At each end of a slider's moving table a cover must press a sealing band, 25 x 0.1 mm, back down onto the body, where its top lies 38.1 mm above the base, in a recess 26 mm wide whose edges rise to 38.5. It joins the table's end face, which is 50 mm wide between heights 39.5 and 48 and has M2.5 threads at 19 mm and 2 mm locating holes, 2.5 mm deep, at 22.8 mm to either side of the centre, all at height 43.75. The band comes out of that face through an opening 29 mm wide, its top at 41.7 there. Two tabs of a loose blanking plate, 1.5 mm long with their tops at 45.9, stick out of the face 13.45 to 15.45 mm to either side of the centre and have to be kept down. The end housing comes within 20 mm of the face, the band presses with about 1 N at 500 mm/s, chips fall from above, and 20,000 are needed a year.

The band rubs on this cover dry and the shape is closed on top and hollow below, which suits an acetal moulding with 0.6° of draft.

It is 19 mm long, 1 mm short of the housing at the stop. Across its outer end runs a lip of 1.5 mm radius, 0.3 mm above the flat band, so the band is turned down over a round edge.

The pocket behind the lip gives the rising band room. Its 2 mm roof lies just above the plate's tabs and holds them down.

Two pegs of 1.85 mm locate the cover. The M2.5 screws go in from the outer end, down 4.7 mm bores, and clamp a 2 mm wall against the table, so the cover comes off without dismantling the slider. The same bores core out the thick wings. A sloped scoop, 3.3 mm deep at the end, lowers the nose, and the sides narrow from 50 to 47 mm.

The part in CadQuery (millimetres):

```python
"""Band holder. y = 0 is the table's end. It goes on over the laid band, which its round lip keeps down on the body."""

import math
import cadquery as cq

CLEAR = {2.5: 2.9, 3: 3.4, 4: 4.5}
TABLE_W = 50
TABLE_Z = (39.5, 48)
TABLE_EDGE = 1.5
TABLE_HOLES = (38, 45)
LEDGE_W = 31.2  # the blanking plate's opening in the face
TAB = (1.5, 45.9)  # length and top of the plate's four tabs, which the holders keep down
BAND_W = 25
BAND_T = 0.1
BAND_Z = 38
HOLDER_L = 19
HOLDER_TIP_W = 47
HOLDER_SWEEP = 1.5
NOSE_STEP = 0.5  # the nose stands so far before the wings
NOSE_R = 0.4
HOLDER_WALL = 2
SCOOP_W = (25, 28)
SCOOP_START = 4
SCOOP_DEPTH = 3.3
HOLDER_ROOM = 28.8
HOLDER_SCREWS = [(s * TABLE_HOLES[0] / 2, sum(TABLE_Z) / 2) for s in (-1, 1)]
HOLDER_SINK = 4.7
PEGS = [(s * 22.8, sum(TABLE_Z) / 2) for s in (-1, 1)]
PEG = (1.85, 2)
LIP_R = 1.5
LIP_Y = HOLDER_L - LIP_R - 0.1
LIP_Z = BAND_Z + BAND_T + 0.3
MOULD_DRAFT = 0.6


def tan(degrees):
    return math.tan(math.radians(degrees))


def outline(corners):
    """A polygon of corners (u, v) or (u, v, radius)."""
    points = [c[:2] for c in corners]
    shape = cq.Sketch().polygon([*points, points[0]])
    for u, v, radius in (c for c in corners if len(c) == 3):
        shape = shape.reset().vertices(cq.selectors.NearestToPointSelector((u, v, 0))).fillet(radius)
    return shape.reset()


def both_sides(half):
    return [*half, *((-c[0], *c[1:]) for c in reversed(half))]


def scoop_plane(drop=0):
    return cq.Plane((0, SCOOP_START, TABLE_Z[1] - drop), (1, 0, 0), (0, SCOOP_DEPTH, HOLDER_L - SCOOP_START))


def holder_room():
    """The holder's pocket for the band and the blanking plate's tabs, open below and toward the table."""
    half, tabs = HOLDER_ROOM / 2, LEDGE_W / 2 + 0.2
    corners = both_sides([(tabs, -1), (tabs, TAB[0] + 0.5, 0.5), (half, TAB[0] + 0.5, 0.5), (half, LIP_Y - LIP_R, 1)])
    return (
        cq.Workplane("XY", origin=(0, 0, TABLE_Z[0]))
        .placeSketch(outline(corners))
        .extrude(TABLE_Z[1] - TABLE_Z[0] - HOLDER_WALL, taper=MOULD_DRAFT)
        .cut(cq.Workplane(scoop_plane(HOLDER_WALL)).rect(60, 60).extrude(10))
    )


def holder_sinks(length):
    """The two bores down which the holder's screws go; they also core out its wings."""
    sink = cq.Solid.makeCone(
        HOLDER_SINK / 2,
        HOLDER_SINK / 2 + length * tan(MOULD_DRAFT),
        length,
        cq.Vector(0, 0, 0),
        cq.Vector(0, 0, -1),
    )
    return (
        cq.Workplane("XZ", origin=(0, HOLDER_WALL, 0))
        .pushPoints(HOLDER_SCREWS)
        .eachpoint(lambda loc: sink.moved(loc), useLocalCoordinates=True)
    )


flare = (TABLE_W - HOLDER_TIP_W) / 2 / (HOLDER_L - HOLDER_SWEEP)
plan = both_sides([(TABLE_W / 2 + 3 * flare, -3), (HOLDER_TIP_W / 2, HOLDER_L - HOLDER_SWEEP, 2), (SCOOP_W[1] / 2, HOLDER_L - NOSE_STEP)])
along = scoop_plane()
lean = (SCOOP_W[1] - SCOOP_W[0]) / 2 / SCOOP_DEPTH

holder = (
    cq.Workplane("XY", origin=(0, 0, TABLE_Z[0]))
    .placeSketch(outline(plan))
    .extrude(TABLE_Z[1] - TABLE_Z[0], taper=MOULD_DRAFT)
    .faces(">Z")
    .edges("not <Y")
    .fillet(TABLE_EDGE)
    .cut(cq.Workplane("XY").box(80, 10, 40).translate((0, -5, sum(TABLE_Z) / 2)))
)

# the nose
nose_back = LIP_Y - LIP_R
nose = (
    cq.Workplane("XY", origin=(0, (nose_back + HOLDER_L) / 2, TABLE_Z[0]))
    .rect(SCOOP_W[1], HOLDER_L - nose_back)
    .extrude(TABLE_Z[1] - TABLE_Z[0] - TABLE_EDGE, taper=MOULD_DRAFT)
)

# the scoop
scoop = (
    cq.Workplane(cq.Plane(along.origin - along.yDir, (1, 0, 0), along.yDir * -1))
    .placeSketch(outline(both_sides([(SCOOP_W[0] / 2, 0, 1.5), (SCOOP_W[0] / 2 + 5 * lean, 5)])))
    .extrude(-HOLDER_L)
)

holder = (
    holder.union(nose)
    .cut(scoop)
    .edges(cq.selectors.NearestToPointSelector((0, HOLDER_L, TABLE_Z[1] - SCOOP_DEPTH)))
    .fillet(NOSE_R)
    .cut(holder_room())
    .cut(holder_sinks(HOLDER_L))
)

# the lip
lip_half = math.sqrt(LIP_R**2 - (LIP_Z + LIP_R - TABLE_Z[0]) ** 2)
lip = (
    cq.Workplane("YZ")
    .moveTo(LIP_Y - lip_half, TABLE_Z[0])
    .threePointArc((LIP_Y, LIP_Z), (LIP_Y + lip_half, TABLE_Z[0]))
    .close()
    .extrude(BAND_W / 2, both=True)
)

screw_holes = cq.Workplane("XZ").pushPoints(HOLDER_SCREWS).circle(CLEAR[2.5] / 2).extrude(-HOLDER_WALL)
pegs = cq.Workplane("XZ").pushPoints(PEGS).circle(PEG[0] / 2).extrude(PEG[1])

result = holder.union(lip).cut(screw_holes).union(pegs).faces("<Y").edges().chamfer(0.3)
```
